A small case in a prosthetic leg holds a cell and a circuit board with a radio. This lid closes it to IP54, and a workshop must open it by hand to change the cell.

Datum: centre of the case's rim; x out of the case, y to the left, z up.

- Rim: 34.6 wide, 30.8 high.
- On it lies a sponge gasket, 2 thick, to be squeezed to 1.4.
- On the sponge lies the board, 31.2 by 27.6 by 0.8, which the lid must press down. Parts on it stand up to 2.5 high.
- Two pegs, 1.8 across, stand 3.8 out of the rim at y = −13.4, z = ±11.6.
- Each side of the case has a barb, 2.5 long, 4 wide and 0.7 high, at z = 0. Its catching face is at x = −6.2.
- A light pipe, 1.5 across, leaves downward at x = 3.4, y = −5.1.
- −15 to 50 °C, sweat.
- 400 a year.

With 400 lids a year and catches that would need slides in a mould, I sinter it in PA12, which also lets the radio through.

The lid is a tray 4.6 mm deep with 1.2 mm walls. Its rim presses on the sponge, and the board lies inside it. A ledge along the top and left edges and two posts round the pegs hold the board down. They leave 2.6 mm over the board for its parts. The posts are bored to take the peg ends.

Two arms, 8 mm wide and 1 mm thick, reach back along the case. Each has a window whose edge catches its barb just where the sponge is down to 1.4 mm. The arms stand 0.2 mm off the case, so the 0.7 mm barbs spread them by 0.5 mm. Over 7.6 mm that strains them by 1.5 × 1 × 0.5 / 7.6² = 1.3 %, which PA12 stands at room temperature; snapping in the cold is to be tested. A 1.7 mm hole in the lower wall takes the light pipe, which is glued in all round, as the gap would otherwise let water in.

CAD program (CadQuery, mm):

```python
"""Case lid. Its two arms snap over the barbs of the case, and are spread by hand to change the cell.

It is drawn at its place in the leg: the centre of the case's rim lies at x = 16.2, y = 0, z = 116.4.
"""

import math
import cadquery as cq

CASE_BACK, CASE_HALF, CASE_FLOOR, CASE_TOP, CASE_WALL, CASE_CORNER, CASE_EDGE = 7, 17.3, 101, 131.8, 1.2, 1.4, 1.1
CELL = (8, 25, 25)
GASKET_SQUEEZED = 1.4
LID_DEPTH = 4.6
CASE_RIM = CASE_BACK + CASE_WALL + CELL[0]
CATCH_X, BARB, CATCH_ARM, CATCH_GAP = 10, (2.5, 0.7, 4), (1, 8), 0.2  # barb: long, high, wide; arm: thick, wide
MAIN_BOARD = (31.2, 27.6, 0.8)
MAIN_BOARD_X, MAIN_BOARD_Z = CASE_RIM + GASKET_SQUEEZED, (CASE_FLOOR + CASE_TOP) / 2
PEGS = [(-13.4, y) for y in (-11.6, 11.6)]
PEG_L = 3.8
PEG_HOLE = 2.1
PEG_POST = 3.6
LID_LEDGE = 1.5  # along the top and the far side; the sponge presses the board against it and against the posts round the pegs
LAMP_Y = -5.1
LIGHT_PIPE = (1.5, 1.2)
LIGHT_PIPE_AT = (MAIN_BOARD_X + 2, LAMP_Y, CASE_FLOOR)


def case_face(x):
    """A plane across the case, through its middle."""
    return cq.Workplane("YZ", origin=(x, 0, MAIN_BOARD_Z))


def case_block(start, end, inset=0.0):
    """The outline of the case, filled from start to end."""
    return (
        case_face(start)
        .rect(2 * (CASE_HALF - inset), CASE_TOP - CASE_FLOOR - 2 * inset)
        .extrude(end - start)
        .edges("|X")
        .fillet(CASE_CORNER - inset)
    )


def peg_posts(start, end):
    """The two corners of the lid, filled round the pegs."""
    return (
        case_face(start)
        .pushPoints([(y - PEG_POST / 2, z + math.copysign(PEG_POST / 2, z)) for y, z in PEGS])
        .rect(2 * PEG_POST, 2 * PEG_POST)
        .extrude(end - start)
        .edges("|X")
        .fillet(PEG_POST / 2)
        .intersect(case_block(start, end, CASE_WALL / 2))
    )


front, (thick, wide) = MAIN_BOARD_X + LID_DEPTH, CATCH_ARM
inner, root, board = CASE_HALF + CATCH_GAP, MAIN_BOARD_X + 2.5, MAIN_BOARD_X + MAIN_BOARD[2]

arms = (
    cq.Workplane("XY", origin=(0, 0, MAIN_BOARD_Z))
    .moveTo(CATCH_X - 2, -inner - thick)
    .lineTo(root, -inner - thick)
    .lineTo(root, inner + thick)
    .lineTo(CATCH_X - 2, inner + thick)
    .lineTo(CATCH_X - 2, inner)
    .lineTo(MAIN_BOARD_X, inner)
    .lineTo(MAIN_BOARD_X, -inner)
    .lineTo(CATCH_X - 2, -inner)
    .close()
    .extrude(wide / 2, both=True)
)
barb_windows = cq.Workplane("XY", origin=(CATCH_X + BARB[0] / 2 + CATCH_GAP, 0, MAIN_BOARD_Z)).box(
    BARB[0] + 2 * CATCH_GAP, 50, BARB[2] + 3 * CATCH_GAP
)
ledge = case_block(board, front - CASE_WALL, CASE_WALL).cut(
    case_block(board, front - CASE_WALL, CASE_WALL).translate((0, -LID_LEDGE, -LID_LEDGE))
)
peg_holes = case_face(board).pushPoints(PEGS).circle(PEG_HOLE / 2 + 0.1).extrude(CASE_RIM + PEG_L + 0.5 - board)
light_pipe_hole = cq.Workplane("XY", origin=LIGHT_PIPE_AT).circle(LIGHT_PIPE[0] / 2 + 0.1).extrude(CASE_WALL)

lid = (
    case_block(MAIN_BOARD_X, front)
    .faces(">X")
    .edges()
    .chamfer(CASE_EDGE)
    .union(arms)
    .cut(barb_windows)
    .cut(case_block(MAIN_BOARD_X, front - CASE_WALL, CASE_WALL))
    .union(ledge)
    .union(peg_posts(board, front - CASE_WALL))
    .cut(peg_holes)
    .cut(light_pipe_hole)
)

result = lid
```
